- Seals the clean-air window of a dust box to a fan duct. The box slides in sideways past the duct, along x.
- Datum: middle of the window, z up.
- Box side: flat, with a window of 42 x 11 mm (x by z) and 2 mm corner radii.
- Duct side: opening x ±21.2, z −5.5 to 6.5. The flat land round it reaches x ±23.9, z 9 at the top and −8.9 below.
- Gap between the two faces with the box in: 2.0 mm, give or take a few tenths.
- On its way in the box first passes a bay wall that is flush with the duct's face. The wall's entry is bevelled, 1.4 mm deep over 5 mm, so the gap starts at 3.4 mm.
- Pressure difference 2.7 kPa. Fine dust.
- It must survive being slid in and out every week, and must not make the box hard to push.
- It travels with the box. 50,000 a year.

The gap varies by tenths and the box slides across it, so the seal must be soft. Solid rubber would push back too hard.

I cut a frame from 3 mm self-adhesive foam. In the 2.0 mm gap it is squeezed by a third, which takes up the tolerance either way with little force. Suction pulls each long side inward with only 0.0027 x 42 x 2 = 0.2 N.

The inside follows the window, 42 x 11 mm with 2 mm corners, so nothing narrows the air path. The frame is 3 mm wide, 48 x 17 mm outside. On the duct it overlaps the land by about 2 mm at the top, 2.7 mm at the ends and 3 mm below. The foam enters the bay free, 3 mm in a gap of 3.4 mm, and the bevel squeezes it gradually. The round outer corners have less to catch as the box slides in.

A steel-rule die cuts it in one stroke, and the adhesive holds it on the box.

CAD program (FreeCAD, mm):

```python
"""Box gasket, drawn lying flat. The origin is the middle of the window, y is the brief's z, and z runs from the box's face toward the duct."""

import FreeCAD as App
import Part
from FreeCAD import Vector

OUTLET = (55, 97, 19.5, 30.5)  # x and z of the clean-air window's edges in the whole product; only its size is used here


def rect(x0, x1, y0, y1, radius):
    up = Vector(0, 0, 1)
    edges = [
        Part.makeLine(Vector(x0 + radius, y0, 0), Vector(x1 - radius, y0, 0)),
        Part.makeCircle(radius, Vector(x1 - radius, y0 + radius, 0), up, 270, 360),
        Part.makeLine(Vector(x1, y0 + radius, 0), Vector(x1, y1 - radius, 0)),
        Part.makeCircle(radius, Vector(x1 - radius, y1 - radius, 0), up, 0, 90),
        Part.makeLine(Vector(x1 - radius, y1, 0), Vector(x0 + radius, y1, 0)),
        Part.makeCircle(radius, Vector(x0 + radius, y1 - radius, 0), up, 90, 180),
        Part.makeLine(Vector(x0, y1 - radius, 0), Vector(x0, y0 + radius, 0)),
        Part.makeCircle(radius, Vector(x0 + radius, y0 + radius, 0), up, 180, 270),
    ]
    return Part.Face(Part.Wire(edges))


def around(at, length, width, radius):
    return rect(at[0] - length / 2, at[0] + length / 2, at[1] - width / 2, at[1] + width / 2, radius)


O = (0, 0)


def cut_sheet(shape, thickness, *windows):
    """A flat piece from a steel-rule die."""
    sheet = shape.extrude(Vector(0, 0, thickness))
    for window in windows:
        sheet = sheet.cut(window.extrude(Vector(0, 0, thickness)))
    return sheet


w, h = OUTLET[1] - OUTLET[0], OUTLET[3] - OUTLET[2]

result = cut_sheet(around(O, w + 6, h + 6, 2), 3, around(O, w, h, 2))
Part.show(result)
```
